A fan tray blows its exhaust through this front, which also bolts it to a chassis and takes 125 N at each of four handle feet; 4,000 are needed a year. In mm from the centre of its front face (x along, y across, z rearward), M4 handle screws, each through a 20 × 16 × 2 backing plate behind the sheet, sit at (−202.3, −58.3), (−85.7, 58.3), (85.7, −58.3) and (202.3, 58.3), captive screws with 6.4 seats at (±230, ±44), guide pins with 4 mm stubs at (−230, 0) and (230, 10), and 3 mm light pipes at y 24, x 41.5, 46 and 50.5. Behind it, 1.2 mm end flanges start at x 215 and bring countersunk M3 screws at (±232, ±56) and 10 mm either side of each pin; 1 mm side walls with inner faces at y ±66.5 bring countersunk M3 screws at x 0 and ±144, z 6.8, threaded into a fan carrier whose sides lie at y ±65. Vents stay under 5 mm, the front within 485 × 145, and earth must pass to the flanges.

Four foot loads near the long edges call for a channel: 12 mm lips fold back along both sides and stiffen the sheet where the handles pull. Each lip is 1.2 mm thick and fits between side wall and carrier. Its 4.8 mm holes float round the M3 screws until they clamp it.

The material is galvanised steel, turret punched and folded. Only the front is powder coated, so lips and ear backs meet their neighbours zinc on zinc.

Hexagonal vents, 3.8 mm across flats at a pitch of 5, make the field 58% open. The pattern leaves blank lands at the handle feet and the light pipes, where holes would weaken the seat or cut into it. Another blank land takes the name.

The ears reach x ±239 and carry captive screws and pins. Drawn, tapped collars give the flange screws 2.4 mm of metal, less a chamfer for their heads, where plain sheet would give 1.2 mm.

The part in build123d (millimetres):

```python
"""Faceplate. A channel with a mounting ear at each end."""

from math import cos, radians, sin
from build123d import *

WIDTH = 135
LENGTH = 430  # over the end plates, with the handles equally far from both
END = LENGTH / 2
T, R = 1.2, 1  # sheet and inside bend radius
BEND = R + T
SIDES = (-1, 1)
WALL_T = 1
INNER = WIDTH / 2 - WALL_T  # what lies under a wall reaches this far
FLAT = INNER - BEND
EAR, EAR_HALF, EAR_NECK, EAR_R = 24, 66, 3, 1.5
LIP, LIP_END = 12, END - 4  # floats between side wall and fan carrier until the screws clamp it
EAR_X = END + 15  # line of the captive screws and guide pins
KNOB_Y = 44
PIN_Y = {-1: 0, 1: 10}  # the far pin stands off centre and keys the tray
VENT_PITCH, VENT_ROWS = 5, 28  # honeycomb with webs of one thickness
FIELD_END = END - 4.5
FOOT_LAND, LAMP_LAND, NAME_LAND = (26, 24), (26, 21), (10, 42)
NAME_AT = (-END + 22, -43)
M3 = 3
M4_CLEAR = 4.5
SINK_D = 6.3
COLLAR_H = 1.2  # with the sheet, as high as an M3 nut
HEAD_PLAY = 0.25  # under a head, so that it clamps the outer sheet and never lands on the inner one
MOUTH = {t: SINK_D - 2 * (t - HEAD_PLAY) for t in (T, WALL_T)}  # of a hole under a countersunk sheet of that thickness
SIDE_SCREW_X, FRONT_SCREW_Z = (-144, 0, 144), 6.8
FLANGE_SCREW_X, FLANGE_SCREW_Y = END + 17, 56
PIN_SCREW = 10  # a screw on each side of a guide pin passes its load into the flange
STUB_HOLE = 4.1
HANDLE_SPAN = 165
HANDLE_X, HANDLE_SLANT = 144, 45
FERRULE_HOLE = 6.4
FAN_PITCH = 130
FAN_X = [-END + 66 + i * FAN_PITCH for i in range(3)]
SADDLE_X = [x + FAN_PITCH / 2 for x in FAN_X]
LAMP_X, LAMP_Y, LAMP_PITCH = SADDLE_X[1], 24, 4.5
LAMP_LAND_AT = (LAMP_X, 20)
PIPE_HOLE = 2.9


def seat(origin, out, x_dir=None):
    """A place on a face, with its z pointing out of that face."""
    return Location(Plane(origin, x_dir=x_dir, z_dir=out))


REAR = (0, 0, 1)
FEET = [(e * HANDLE_X + s * HANDLE_SPAN / 2 * cos(radians(HANDLE_SLANT)), s * HANDLE_SPAN / 2 * sin(radians(HANDLE_SLANT)))
        for e in SIDES for s in SIDES]
KNOBS = [(e * EAR_X, s * KNOB_Y) for e in SIDES for s in SIDES]
PINS = [(e * EAR_X, PIN_Y[e]) for e in SIDES]
LAMPS = [(LAMP_X + i * LAMP_PITCH, LAMP_Y) for i in (-1, 0, 1)]
FACE_HOLES = [(FERRULE_HOLE, KNOBS), (STUB_HOLE, PINS), (M4_CLEAR, FEET), (PIPE_HOLE, LAMPS)]
FLANGE_HOLES = [(e * FLANGE_SCREW_X, s * FLANGE_SCREW_Y) for e in SIDES for s in SIDES] + [(x, y + s * PIN_SCREW) for x, y in PINS for s in SIDES]
FLANGE_SCREWS = [seat((x, y, 2 * T), REAR) for x, y in FLANGE_HOLES]
FRONT_HOLES = [(x, FRONT_SCREW_Z) for x in SIDE_SCREW_X]
DOWN = (Align.CENTER, Align.CENTER, Align.MAX)


def wall_seats(holes):
    return [seat((x, s * WIDTH / 2, z), (0, s, 0)) for s in SIDES for x, z in holes]


def honeycomb(x_to, lands=()):
    """Centres of the vent holes, in staggered rows, less those on a land."""
    count = int(END / VENT_PITCH) + 1
    grid = [((i + j % 2 / 2) * VENT_PITCH, (j - (VENT_ROWS - 1) / 2) * VENT_PITCH * cos(radians(30)))
            for j in range(VENT_ROWS) for i in range(-count, count)]
    return [(x, y) for x, y in grid if -FIELD_END <= x - VENT_PITCH / 2 and x + VENT_PITCH / 2 <= x_to
            and not any(abs(x - u) < l / 2 and abs(y - v) < w / 2 for (u, v), (l, w) in lands)]


LANDS = [*[(foot, FOOT_LAND) for foot in FEET], (LAMP_LAND_AT, LAMP_LAND), (NAME_AT, NAME_LAND)]
OUTLET = honeycomb(FIELD_END, LANDS)


def perforate(part, z, holes):
    """Hexagonal holes through the main sheet of a piece, set into its two faces as inner wires."""
    with BuildPart() as cell:
        with BuildSketch(Plane.XY.offset(z)):
            RegularPolygon((VENT_PITCH - T) / 2, 6, major_radius=False, rotation=30)
        extrude(amount=T)
    low, *flats, high = cell.faces().sort_by(Axis.Z)
    places = [Pos(x, y) for x, y in holes]
    *rest, one, other = part.faces().sort_by(SortBy.AREA)
    skins = [Face(skin.outer_wire(), [*skin.inner_wires(), *[rim.outer_wire().moved(place) for place in places]])
             for skin, rim in zip(ShapeList([one, other]).sort_by(Axis.Z), (low, high))]
    return Part([Solid(Shell(rest + skins + [flat.moved(place) for place in places for flat in flats]))])


def section(*points, t=T, r=R):
    """The section of a bent sheet, from the corners of its middle line."""
    with BuildSketch() as sheet:
        with BuildLine():
            FilletPolyline(*points, radius=r + t / 2)
        trace(line_width=t)
    return sheet.sketch


def collars(seats, under):
    """Drawn and tapped collars in a sheet that lies so far under the screws' seats."""
    with Locations(*[place * Pos(0, 0, -under) for place in seats]):
        Cylinder((M3 + T) / 2, T + COLLAR_H, align=DOWN)
        Hole(M3 / 2, T + COLLAR_H)


def mouths(seats, under):
    """Chamfers for the heads, in collars that lie right under a countersunk sheet."""
    with Locations(*[place * Pos(0, 0, -under) for place in seats]):
        CounterSinkHole(M3 / 2, MOUTH[under] / 2, T, 90)


with BuildPart() as faceplate:
    with BuildSketch(Plane.YZ):
        y = INNER - T / 2
        add(section((-y, LIP), (-y, T / 2), (y, T / 2), (y, LIP)))
    extrude(amount=LIP_END, both=True)
    with BuildSketch():
        Rectangle(2 * (END + EAR_NECK), 2 * FLAT)
        with GridLocations(LENGTH + EAR + EAR_NECK, 0, 2, 1):
            RectangleRounded(EAR - EAR_NECK, 2 * EAR_HALF, EAR_R)
    extrude(amount=T)
    collars(FLANGE_SCREWS, T)
    mouths(FLANGE_SCREWS, T)
    with Locations(*wall_seats(FRONT_HOLES)):
        Hole(MOUTH[WALL_T] / 2, WALL_T + T)
    for d, places in FACE_HOLES:
        with Locations(*places):
            Hole(d / 2, T)

result = perforate(faceplate.part, 0, OUTLET)
```
